Two joints of a welding robot are driven by small servomotors through toothed belts. Each motor needs a mount that lets the fitter tension the belt. One design serves both.

With the motor's axis as the datum:
- The motor flange is 40 mm square, with a 30 mm pilot 2.5 mm high and four 4.5 mm holes on a 46 mm circle, at 45° to the belt.
- The casting offers two M4 threads, 35 mm either side of the axis, on a line square to the belt.
- The motor must slide 2 mm each way along the belt.
- On the side away from the driven pulley a wall stands 31 mm from the axis.
- The belt pulls the shaft with up to 150 N.
- Dry, closed belt room.
- 3,000 a year.

Belt tension is set by sliding the whole motor, so the plate has two slots and the motor is screwed firmly to it. The slots are 4.5 mm wide and allow 2 mm each way along the belt. Two M4 screws clamping with about 4 kN each hold 2 × 4,000 × 0.12 = 960 N by friction, well over the belt's 150 N. Each head needs a hard 9 mm washer: bare, it bears on only 6.6 mm² beside the slot, at about 600 MPa, and dents the S235, which takes about 490. The washer spreads the load over 25 mm², at 160 MPa.

The outline is a 56 mm disc that tapers to an 8 mm radius round each slot, 86 mm long in all. With the motor slid fully back, its rim is 30 mm from the datum and still clears the wall.

I use 5 mm S235, laser cut and zinc plated. The thickness gives the four M4 threads seven turns, so no nuts are needed behind the plate. The centre hole is 30.3 mm, which lets the motor's pilot drop in and centre it closely enough for a belt.

The part in FreeCAD (millimetres):

```python
"""Motor plate."""

import math
import FreeCAD as App
import Part
from FreeCAD import Vector

CLEARANCE = {3: 3.4, 4: 4.5, 5: 5.5, 6: 6.6, 8: 9, 10: 11, 16: 18}


def polar(radius, angle, centre=(0, 0)):
    return (centre[0] + radius * math.cos(math.radians(angle)), centre[1] + radius * math.sin(math.radians(angle)))


def ring(count, pcd, start=0, centre=(0, 0)):
    return [polar(pcd / 2, start + 360 * k / count, centre) for k in range(count)]


# AC servomotor 200 V 150 W 0.48 N m, shaft 8 x 20
J4_MOTOR_PILOT, J4_MOTOR_PCD, J4_MOTOR_SCREW = 30, 46, 4
MOTOR_PLATE, MOTOR_PLATE_SLOTS, MOTOR_PLATE_T = [(-35, 0, 8), (0, 0, 28), (35, 0, 8), (0, 0, 28)], 70, 5


def outline(corners):
    """The face inside a band laid anticlockwise round circles (u, v, radius)."""
    following = corners[1:] + corners[:1]
    outs = []
    for (u0, v0, r0), (u1, v1, r1) in zip(corners, following):
        outs.append(math.degrees(math.atan2(v1 - v0, u1 - u0) - math.acos((r0 - r1) / math.hypot(u1 - u0, v1 - v0))))
    edges = []
    for (u0, v0, r0), (u1, v1, r1), out, next_out in zip(corners, following, outs, outs[1:] + outs[:1]):
        sweep = (next_out - out) % 360
        start = Vector(*polar(r0, out, (u0, v0)), 0)
        end, middle, last = [Vector(*polar(r1, out + turn, (u1, v1)), 0) for turn in (0, sweep / 2, sweep)]
        edges.append(Part.LineSegment(start, end).toShape())
        edges.append(Part.Arc(end, middle, last).toShape())
    return Part.Face(Part.Wire(edges))


MOTOR_PLATE_HOLES = ring(4, J4_MOTOR_PCD, 45)

plate = outline(MOTOR_PLATE).extrude(Vector(0, 0, MOTOR_PLATE_T))

cutters = [Part.makeCylinder(J4_MOTOR_PILOT / 2 + 0.15, MOTOR_PLATE_T + 2, Vector(0, 0, -1))]
for x in (-MOTOR_PLATE_SLOTS / 2, MOTOR_PLATE_SLOTS / 2):  # slots to tension the belt
    slot = outline([(x, -2, CLEARANCE[4] / 2), (x, 2, CLEARANCE[4] / 2)])
    slot.translate(Vector(0, 0, -1))
    cutters.append(slot.extrude(Vector(0, 0, MOTOR_PLATE_T + 2)))
for x, y in MOTOR_PLATE_HOLES:
    cutters.append(Part.makeCylinder(J4_MOTOR_SCREW / 2, MOTOR_PLATE_T + 2, Vector(x, y, -1)))

result = plate.cut(cutters)
Part.show(result)
```
